This part closes the inner side of a hub motor, carries one wheel bearing and turns the brake's disc. It rotates with the wheel, in rain and road dirt.

Take the hub's rim face as zero, with positive away from the hub. The hub is 108 across with an 86 mm bore, and has six M3 threads on a radius of 49.5. Its magnet ring lines the bore from -5.5 inward. Inside the hub sits a 32 x 9 bearing, from -10 to -1, on a 15 mm fixed axle. Next to it comes a 24 x 5 shaft seal, from -0.5 to +4.5. The brake's disc lies from +5.5 to +8.5; its bore is 32 mm with two flats 29 apart. The brake's body stands still and starts at +4; its opening for the disc's drive is 34 across and ends at +9.7.

Motor leads lie between radii 21 and 39, and need that space free down to the rim face. The joint to the hub must be watertight.

The bearing carries up to 146 N and the brake gives 1.3 N m. Yearly need: 100.

Bearing, seal and hub must share one axis, so this is a turned part. 6061 is light, and anodising protects it outdoors.

A 3 mm flange covers the rim and takes six countersunk M3 screws. A spigot 85.9 across reaches 4.5 mm into the 86 mm bore and centres the cover. Its groove is 2 mm wide with a root of 83.6, so a 1.5 mm O-ring is squeezed to 1.2 mm.

The bearing's housing stands inward as a 40 mm sleeve. A shoulder stops the bearing's outer ring. The seal has no stop of its own and is pressed in to a measured depth. Between sleeve and spigot I turn a recess 1 mm below the rim face. It clears the leads and leaves a 2 mm web, which is enough because the bearing's load is only 146 N.

Outside, a 32 mm boss runs to +9 and passes right through the disc. Two milled flats, 29 across, drive it without a key or further screws.

CAD program (CadQuery, mm):

```python
"""Hub cover. Its z points into the hub, with 0 in the middle of the tyre: the hub's rim face is at z = -27, and the brief's +9 is z = -36."""

import cadquery as cq

SIDES = (-1, 1)  # left, right
CLEAR = {3: 3.4, 4: 4.5, 5: 5.5, 6: 6.6}  # clearance holes
TIGHT = 0.005  # a bearing's interference, on the radius
HUB_IN = -27
CAN_R = 43
COVER_SCREW_R = 49.5
COVER_SCREWS = 6
COVER_T = 3
BRAKE_BOSS, SEAL_Z = (32, 29, -36), -31.5  # the cover's boss drives the brake's disc: diameter, across its flats, end
COVER_OUTSIDE = [(19.5, -17), (20, -17.5), (20, -22.5), (42.4, -22.5), (42.95, -23.2), (42.95, HUB_IN), (54, HUB_IN), (54, -29.5), (53.5, -30), (BRAKE_BOSS[0] / 2, -30), (BRAKE_BOSS[0] / 2, BRAKE_BOSS[2] + 0.5), (BRAKE_BOSS[0] / 2 - 0.5, BRAKE_BOSS[2])]
COVER_INSIDE = [(12.4, BRAKE_BOSS[2]), (12.4, SEAL_Z - 0.5), (12 - TIGHT, SEAL_Z), (12 - TIGHT, -26.5), (14, -26.5), (14, -26), (16 - TIGHT, -26), (16 - TIGHT, -17.5), (16.5, -17)]
COVER_GROOVE = (41.8, -26.2, 2)  # O-ring: root radius, z, width
COVER_RECESS = (20.5, 39.5, -28, -22.5)


def turned(profile):
    """A piece revolved about z from its (radius, z) profile."""
    return cq.Workplane("XZ").polyline(profile).close().revolve(360, (0, 0, 0), (0, 1, 0))


def ring(inner, outer, low, high):
    return cq.Workplane("XY", origin=(0, 0, low)).circle(outer).circle(inner).extrude(high - low)


def countersink(piece, size=3):
    """The seats and clearance holes of the cover's ISO 10642 screws."""
    return (
        piece.copyWorkplane(cq.Workplane("back", origin=(0, 0, HUB_IN - COVER_T)))
        .polarArray(COVER_SCREW_R, 0, 360, COVER_SCREWS)
        .cskHole(CLEAR[size], 2 * 1.12 * size, 90)
    )


r, z, w = COVER_GROOVE
flats = (
    cq.Workplane("XY", origin=(0, 0, SEAL_Z))
    .pushPoints([(0, s * (BRAKE_BOSS[1] / 2 + 2)) for s in SIDES])
    .rect(BRAKE_BOSS[0], 4)
    .extrude(-10)
)
piece = (
    turned(COVER_OUTSIDE + COVER_INSIDE)
    .cut(ring(r, CAN_R, z, z + w))
    .cut(ring(*COVER_RECESS))
    .cut(flats)
)

result = countersink(piece)
```
